This plate roofs the suction hood of a sewer robot and joins its two suction pipes: one of 88.9 x 3 mm on the robot's middle line, and one of 70 x 3 mm, 10 mm to the left and 142 mm further back. Taking the first pipe's axis as datum, the hood's mouth is 36 mm ahead, and its corners, taken on the middle line of its 3 mm rubber wings, are 4 mm ahead and 205 mm to each side; 3 mm stainless walls run in from these corners at 28°, flat against the front of the wings, and close round the second pipe, 36 mm from its axis to their middle. Upright webs, 130 to 133 mm each side of the middle and reaching 62 mm ahead, bring up to 580 N from the skids below, and in the narrowest pipe there is room for 215 mm to each side.

The walls, webs and pipes that are welded to this piece are 3 mm thick, so it is a flat 3 mm plate of 304, laser-cut in one go.

The outline follows what stands under it. Along the slanting walls it reaches far enough back to cover both the steel and the rubber behind it. Round the rear pipe it keeps 39 mm from the axis, 1.5 mm past the wall's outside, which leaves a ledge for the weld. The sides stop at 203 mm, inside the narrowest pipe.

At the front a brow runs 70 mm ahead of the first pipe's axis, 34 mm beyond the hood's mouth. It covers the skid webs with 8 mm to spare, so their load goes into the plate along their whole top edge.

The two openings are 82.9 and 64 mm, the bores of the pipes. The pipes stand on the plate and are welded round the outside, and the slurry meets no step.

The model, in OpenSCAD:

```openscad
// Hood top. The first pipe's axis stands at (0, -222); +x is left, -y is ahead, and the plate's underside lies at z = 0.

$fn = 96;

RISER_Y = -222;
RISER_D = 88.9;
RISER_WALL = 3;
HOOD_T = 3;
HOOD_MOUTH = -258;
HOOD_BROW = [140, -292];
HOOD_CORNER = [205, -226];  // of the wings' middle line
HOOD_SWEEP = 28;
ROOF_X = 203;
THROAT_X = 36;
THROAT_END = [[36, 15], [15, 36], [0.3, 36]];
INLET_D = 70;
INLET_WALL = 3;
PUMP_X = 10;
PUMP_Y = -80;

eps = 0.01;

function polar(r, angle) = r * [cos(angle), sin(angle)];
function unit(v) = v / norm(v);
function reverse(list) = [for (i = [len(list) - 1 : -1 : 0]) list[i]];

// The arc of radius r that rounds corner p between its neighbours a and b.
function corner_arc(a, p, b, r) =
    let (
        u = unit(a - p),
        v = unit(b - p),
        half_angle = acos(u * v) / 2,
        centre = p + unit(u + v) * r / sin(half_angle),
        from = p + u * r / tan(half_angle) - centre,
        to = p + v * r / tan(half_angle) - centre,
        start = atan2(from[1], from[0]),
        turn = atan2(to[1], to[0]) - start,
        sweep = turn > 180 ? turn - 360 : turn < -180 ? turn + 360 : turn,
        steps = max(2, ceil(abs(sweep) * $fn / 360))
    )
    [for (i = [0 : steps]) centre + polar(r, start + sweep * i / steps)];

// A flat face through the corners; the third number rounds that corner.
module outline(points) {
    n = len(points);
    xy = [for (p = points) [p[0], p[1]]];
    polygon([
        for (i = [0 : n - 1])
            each corner_arc(xy[(i + n - 1) % n], xy[i], xy[(i + 1) % n], points[i][2])
    ]);
}

WALL_WAY = polar(1, 180 - HOOD_SWEEP);
WALL_OUT = polar(1, 90 - HOOD_SWEEP);

// A place of the plan, so far in from the hood's corner and so far behind the wing's middle.
function on_hood(along, behind) = HOOD_CORNER + along * WALL_WAY + behind * WALL_OUT;

// Where a line so far behind the wing's middle comes to that x.
function hood_at(x, behind) =
    [x, on_hood((abs(x) - on_hood(0, behind)[0]) / WALL_WAY[0], behind)[1]];

// One side's corners, from the front back along the wall and round the throat.
function hood_half(side, front, half_width, behind) =
    let (
        out = THROAT_X + HOOD_T,
        corner = THROAT_END[0][1] + 1.5,
        x = PUMP_X + side * out
    )
    concat(
        [for (p = front) [side * p[0], p[1], p[2]]],
        [
            concat(hood_at(side * half_width, behind), 3),
            concat(hood_at(x, behind), 10),
            [x, PUMP_Y + corner, 5],
            [PUMP_X + side * corner, PUMP_Y + out, 5]
        ]
    );

// The front's corners on the left, then back along the walls and round the throat.
module hood_plan(front, half_width, behind) {
    outline(concat(
        hood_half(1, front, half_width, behind),
        reverse(hood_half(-1, front, half_width, behind))
    ));
}

module bore(at, d) {
    translate([at[0], at[1], -eps])
        cylinder(d = d, h = HOOD_T + 2 * eps);
}

difference() {
    linear_extrude(height = HOOD_T)
        hood_plan([concat(HOOD_BROW, 30), [ROOF_X, HOOD_MOUTH, 3]], ROOF_X, HOOD_T);
    bore([0, RISER_Y], RISER_D - 2 * RISER_WALL);
    bore([PUMP_X, PUMP_Y], INLET_D - 2 * INLET_WALL);
}
```
